Needed: 480,000 a year of the sprung contact that grips one blade of a C14 plug inside a rack power strip.

- The blade is 2 mm thick and 4 mm wide. Its tip stops 8.2 mm above the rail that feeds the contact, or 5.2 mm on the earth pole.
- Three contacts together must hold a plug with 10 to 50 N.
- The contact is joined permanently to a flat copper rail, 4 mm wide, and may carry 10 A.
- It stands in an insulating chamber 5.8 mm across the blade's thickness and 6.4 mm along the rail, with 18 mm of height. The chamber narrows by 0.2 mm a side towards the plug.
- Beyond the chamber, the moulding's flat back can press on the contact's foot. The next contact on the rail is 24.2 mm away.
- Plugs are changed many times over the years, at up to 40 °C.

A spring that also conducts suggests phosphor bronze, and this number pays for a progressive die and a multi-slide. The strip is 0.6 mm thick and tin plated.

The clip is a U, 5.2 mm over the bends of its foot, with two leaves that lean in to a 0.56 mm throat and flare out to catch the blade. The blade moves each leaf 0.72 mm. I estimate 8 to 9 N per leaf, to be tested. Six leaves at a friction of 0.3 then hold a plug with about 15 N. At 9 N the root stress is 9 x 13 / 0.324 = 361 MPa. Greased blades may fall just under 10 N.

Welding on the foot itself would soften the spring, so a lug of 3.6 x 3.4 mm at each end takes the spot weld, beyond a 1.5 mm neck. The two necks carry 10 / (2 x 1.5 x 0.6) = 5.6 A/mm², over only 0.6 mm. The lugs also lie under the moulding's back, which traps them.

The part in FreeCAD (millimetres):

```python
"""Contact clip."""

from math import cos, radians, sin

import FreeCAD as App
import Part
from FreeCAD import Vector

CLIP_T, CLIP_R, CLIP_W, CLIP_BASE = 0.6, 1.2, 5.4, 5.7  # the throat is 0.56; a blade of 2 loads each leaf with 8 to 9 N
LEAF, LEAF_LEAN, FLARE, FLARE_LEAN = 13, 9, 2, 30
WELD_LUG, LUG_NECK = (3.6, 3.4), (1.5, 0.6)  # one at each end of the clip's foot, clear of the spring

heel = Vector((CLIP_BASE - CLIP_T) / 2, 0, CLIP_T / 2)
throat = heel + Vector(-sin(radians(LEAF_LEAN)), 0, cos(radians(LEAF_LEAN))) * LEAF
tip = throat + Vector(sin(radians(FLARE_LEAN)), 0, cos(radians(FLARE_LEAN))) * FLARE


def strip_corners(point, before, after):
    """Outer and inner corner of the strip where its centreline turns from one heading to the next."""
    mean, half = radians((before + after) / 2), radians((after - before) / 2)
    offset = Vector(sin(mean), 0, -cos(mean)) * (CLIP_T / 2 / cos(half))
    return point + offset, point - offset


leaf_heading, flare_heading = 90 + LEAF_LEAN, 90 - FLARE_LEAN
heel_out, heel_in = strip_corners(heel, 0, leaf_heading)
throat_out, throat_in = strip_corners(throat, leaf_heading, flare_heading)
tip_out, tip_in = strip_corners(tip, flare_heading, flare_heading)

# half of the clip, with its bends
start = Vector(0, 0, 0)
profile = Part.makePolygon(
    [start, heel_out, throat_out, tip_out, tip_in, throat_in, heel_in, Vector(0, 0, CLIP_T), start]
)
profile.translate(Vector(0, CLIP_W / 2, 0))
clip = Part.Face(profile).extrude(Vector(0, -CLIP_W, 0))
for corner, radius in (
    (heel_out, CLIP_R + CLIP_T),
    (heel_in, CLIP_R),
    (throat_out, CLIP_R),
    (throat_in, CLIP_R + CLIP_T),
):
    edge = min(clip.Edges, key=lambda e: e.CenterOfMass.distanceToPoint(corner))
    clip = clip.makeFillet(radius, [edge])
clip = clip.fuse(clip.mirror(Vector(0, 0, 0), Vector(1, 0, 0))).removeSplitter()

# weld lugs on their necks
neck_length = CLIP_W + 2 * LUG_NECK[1]
neck = Part.makeBox(LUG_NECK[0], neck_length, CLIP_T, Vector(-LUG_NECK[0] / 2, -neck_length / 2, 0))
lugs = [
    Part.makeBox(WELD_LUG[0], WELD_LUG[1], CLIP_T, Vector(-WELD_LUG[0] / 2, y, 0))
    for y in (-neck_length / 2 - WELD_LUG[1], neck_length / 2)
]

result = clip.multiFuse([neck] + lugs).removeSplitter()
Part.show(result)
```
